Between a motor's terminal box and its lid, this seal must keep out solid bodies of 1 mm and over and splashing water, to IP44. From the centre of the box's mouth, the flat of the flange runs from 89 to 94.2 mm at the sides and from 60 to 64.2 mm at front and back; the mouth's corners are rounded. Four M4 lid screws stand at (±90, ±60) mm in necks 5.1 mm across and 1.3 mm high, on which the lid comes to rest. The lid is thin sheet and is opened now and then for service. One goes into each of 50,000 motors a year.

Thin sheet between four corner screws cannot press hard, so the seal has to be soft. I choose closed-cell EPDM foam, 2 mm thick. The lid stops on the necks at 1.3 mm, which squeezes the foam by about a third however tight the screws are.

The ring is cut in one piece on a steel-rule die, so it has no joints. It is 187.4 × 127.4 mm outside and 178 × 120 mm inside, which keeps it on the flat of the flange. The web is 4.7 mm wide at the sides and 3.7 mm at front and back.

At each corner a notch 5.3 mm wide opens outward round the neck. About 3.1 mm of foam remains inside it, so the sealing line passes inside the screws and water creeping down a thread stays out of the box. The notches also locate the gasket while the lid goes on.

The part in FreeCAD (millimetres):

```python
"""Lid gasket."""

import math
import FreeCAD as App
import Part
from FreeCAD import Vector

SHEET = 0.8
BOX_W = 175
BOX_D = 117
BOX_R = 9
LID_W = 191
LID_D = 131
LID_SCREW_X = 90
LID_SCREW_Y = 60
LID_GASKET_T = 2
LID_SEAT_D = 5.1
FLANGE_W, FLANGE_D = LID_W - 2 * SHEET - 1, LID_D - 2 * SHEET - 1
LID_SCREWS = [(i * LID_SCREW_X, j * LID_SCREW_Y) for i in (-1, 1) for j in (-1, 1)]


def rounded_rectangle(w, d, r):
    x, y = w / 2, d / 2
    m = r * (1 - math.sqrt(0.5))
    edges = [
        Part.LineSegment(Vector(-x + r, -y, 0), Vector(x - r, -y, 0)),
        Part.Arc(Vector(x - r, -y, 0), Vector(x - m, -y + m, 0), Vector(x, -y + r, 0)),
        Part.LineSegment(Vector(x, -y + r, 0), Vector(x, y - r, 0)),
        Part.Arc(Vector(x, y - r, 0), Vector(x - m, y - m, 0), Vector(x - r, y, 0)),
        Part.LineSegment(Vector(x - r, y, 0), Vector(-x + r, y, 0)),
        Part.Arc(Vector(-x + r, y, 0), Vector(-x + m, y - m, 0), Vector(-x, y - r, 0)),
        Part.LineSegment(Vector(-x, y - r, 0), Vector(-x, -y + r, 0)),
        Part.Arc(Vector(-x, -y + r, 0), Vector(-x + m, -y + m, 0), Vector(-x + r, -y, 0)),
    ]
    return Part.Face(Part.Wire([e.toShape() for e in edges]))


def slot(length, width):
    r = width / 2
    a = length / 2 - r
    edges = [
        Part.LineSegment(Vector(-a, -r, 0), Vector(a, -r, 0)),
        Part.Arc(Vector(a, -r, 0), Vector(a + r, 0, 0), Vector(a, r, 0)),
        Part.LineSegment(Vector(a, r, 0), Vector(-a, r, 0)),
        Part.Arc(Vector(-a, r, 0), Vector(-a - r, 0, 0), Vector(-a, -r, 0)),
    ]
    return Part.Face(Part.Wire([e.toShape() for e in edges]))


def lid_gasket_flat():
    """Its corners are notched round the screws"""
    flat = rounded_rectangle(FLANGE_W - 1, FLANGE_D - 1, 4)
    flat = flat.cut(rounded_rectangle(BOX_W + 3, BOX_D + 3, BOX_R + 3))
    for x, y in LID_SCREWS:
        notch = slot(LID_SEAT_D + 5.2, LID_SEAT_D + 0.2)
        notch.Placement = App.Placement(
            Vector(x * 1.02, y * 1.03, 0),
            App.Rotation(Vector(0, 0, 1), math.copysign(45, x * y)),
        )
        flat = flat.cut(notch)
    return flat


gasket = lid_gasket_flat().translated(Vector(0, 0, -LID_GASKET_T / 2)).extrude(Vector(0, 0, LID_GASKET_T))

result = gasket
Part.show(result)
```
